A pool cleaner steers by swinging a water jet. A small gearmotor does this through the pinion asked for here. Heights are in mm from the underside of the mating gear.

- Mating gear: acetal, 55 teeth, module 1.5, 20°, 6 wide, centre distance 63. It swings 90° each way.
- The motor's angle sensor reads a single turn, and from it the control must know where the jet points.
- Motor shaft: Ø6 with a flat 2.5 from its axis. The shaft ends at height 3.5, and the flat reaches down to -9.5.
- A deck lies between -8 and -5.5, with a Ø12.3 hole round the shaft. A cover closes the space above at 7.
- Torque: 0.35 N m, and 0.8 N m if the jet jams. Always under water.
- There is no access for a screw from above once it is fitted.
- The fitter must be able to set it at the right tooth. In mid-swing the mating gear has a tooth and its own timing mark on the line to the pinion's axis, and the flat of the motor shaft faces away from that gear.

Quantity: 20,000 a year.

The distance of 63 mm leaves 29 teeth. A swing of 180° then turns the pinion by 180 × 55/29 = 341°, less than one turn, so every jet position has its own sensor reading.

The tooth force is at most 0.8 / 0.02175 = 37 N, so the teeth are no issue; holding on to the shaft is. A press fit is too tight. A D-bore 0.08 mm under the shaft's size would keep the hub stretched by 0.08 / 5.92 = 1.4%, where glass-filled PBT breaks at about 2.5%. And even over 6 mm of length, a grip of at least 30 MPa on 112 mm², with a friction of 0.2, would take some 670 N to press on, too much for a small gearmotor's shaft.

So the bore is a sliding fit: Ø6.04, its flat 2.52 from the axis, parallel over the upper 12 mm. The flat, 1.66 mm to each side of its middle, then carries the torque. In a jam its edge presses with 3 × 800 / (12 × 1.66²) = 73 MPa, which glass-filled PBT, with a strength of about 130 MPa, can take. The play of the fit lets the pinion turn by up to 1.4° each way on the shaft, and the jet by 0.7°, which is little in a swing of 180°. The cover, 1 mm above, keeps the pinion on. The material takes up little water and creeps less than an unfilled plastic, so the fit lasts.

Six millimetres of gear would be a short seat. An 11.5 mm hub therefore runs down through the deck's hole to -9, and the bore is 12.5 mm long in all. If only its upper 6 mm were parallel, the edge of the flat would press with 145 MPa in a jam, more than the plastic can take. Its upper end is closed, so the pinion cannot sink below the shaft's end. It can rise 1 mm to the cover; 5 of the 6 mm of teeth still mesh, and on the 11 mm of flat that are left a jam presses with 79 MPa.

The underside is recessed to leave a 2.5 mm web and keep the walls even for moulding. A groove on top, opposite the flat and in line with a tooth gap, is the timing mark; in mid-swing it points at the mating gear's.

The part in FreeCAD (millimetres):

```python
"""Steering pinion."""

import math

import FreeCAD as App
import Part
from FreeCAD import Vector

DRAFT = 0.6  # draft of hub, recess and the bore's mouth; the teeth and the bore's last land have none
WALL = 2.5
SPUR_M = 1.5
STEER_TEETH = 29


def polar(centre, reach, angle):
    return (centre[0] + reach * math.cos(math.radians(angle)), centre[1] + reach * math.sin(math.radians(angle)))


DIVERTER_GEAR_W = 6


def tan(angle):
    return math.tan(math.radians(angle))


def peg(d, z0, z1):
    """A round boss or pocket: d across at z0, narrowing toward z1."""
    h = abs(z1 - z0)
    return Part.makeCone(d / 2, d / 2 - h * tan(DRAFT), h, Vector(0, 0, z0), Vector(0, 0, z1 - z0))


def pad(x0, x1, y0, y1, z):
    return Part.makePolygon([Vector(x0, y0, z), Vector(x1, y0, z), Vector(x1, y1, z), Vector(x0, y1, z), Vector(x0, y0, z)])


def bar(x0, x1, y0, y1, z0, z1):
    """A rib, block or pocket: its sizes hold at z0, and it narrows toward z1."""
    e = abs(z1 - z0) * tan(DRAFT)
    return Part.makeLoft([pad(x0, x1, y0, y1, z0), pad(x0 + e, x1 - e, y0 + e, y1 - e, z1)], True, True)


def d_shape(d, flat, z):
    """A round with one flat, which faces +x, at height z."""
    y = math.sqrt((d / 2) ** 2 - flat ** 2)
    top, bottom = Vector(flat, y, z), Vector(flat, -y, z)
    return Part.Wire([Part.Arc(top, Vector(-d / 2, 0, z), bottom).toShape(), Part.LineSegment(bottom, top).toShape()])


def seat(d, flat, mouth, end, land=6):
    """A bore for a shaft: it leads in with draft from its mouth, and fits over its last land."""
    knee = end + math.copysign(land, mouth - end)
    e = abs(mouth - knee) * tan(DRAFT)
    bore = Part.Face(d_shape(d, flat, knee)).extrude(Vector(0, 0, end - knee))
    lead_in = Part.makeLoft([d_shape(d + 2 * e, flat + e, mouth), d_shape(d, flat, knee)], True, True)
    return bore, lead_in


def gear(module, teeth, z=0, thin=0.0):
    """An involute outline at height z, 20 degrees, a tooth on +x; each flank stands back by thin."""
    pitch, angle = module * teeth / 2, math.radians(20)
    base, tip, root = pitch * math.cos(angle), pitch + module - thin, pitch - 1.25 * module - thin

    def involute(a):
        return math.tan(a) - a

    def half(r):
        return math.degrees(module * math.pi / 4 / pitch - thin / base + involute(angle) - involute(math.acos(min(base / r, 1))))

    def at(r, b):
        return Vector(*polar((0, 0), r, b), z)

    def flank(points):
        curve = Part.BSplineCurve()
        curve.interpolate(points)
        return curve.toShape()

    radii, step, edges = [root + (tip - root) * k / 4 for k in range(5)], 360 / teeth, []
    for a in (step * k for k in range(teeth)):
        edges += [
            flank([at(r, a - half(r)) for r in radii]),
            Part.LineSegment(at(tip, a - half(tip)), at(tip, a + half(tip))).toShape(),
            flank([at(r, a + half(r)) for r in reversed(radii)]),
            Part.LineSegment(at(root, a + half(root)), at(root, a + step - half(root))).toShape(),
        ]
    return Part.Face(Part.Wire(edges))


pinion = gear(SPUR_M, STEER_TEETH, thin=0.1).extrude(Vector(0, 0, DIVERTER_GEAR_W))
pinion = pinion.cut(peg(33, 0, DIVERTER_GEAR_W - WALL))
pinion = pinion.fuse(peg(11.5, DIVERTER_GEAR_W - 1, -9)).removeSplitter()
for tool in seat(6.04, 2.52, -9, DIVERTER_GEAR_W - WALL, 12):  # slides on the shaft, whose flat carries the torque
    pinion = pinion.cut(tool)
pinion = pinion.cut(bar(-19, -8, -0.6, 0.6, DIVERTER_GEAR_W, DIVERTER_GEAR_W - 0.5))  # timing mark

result = pinion
Part.show(result)
```
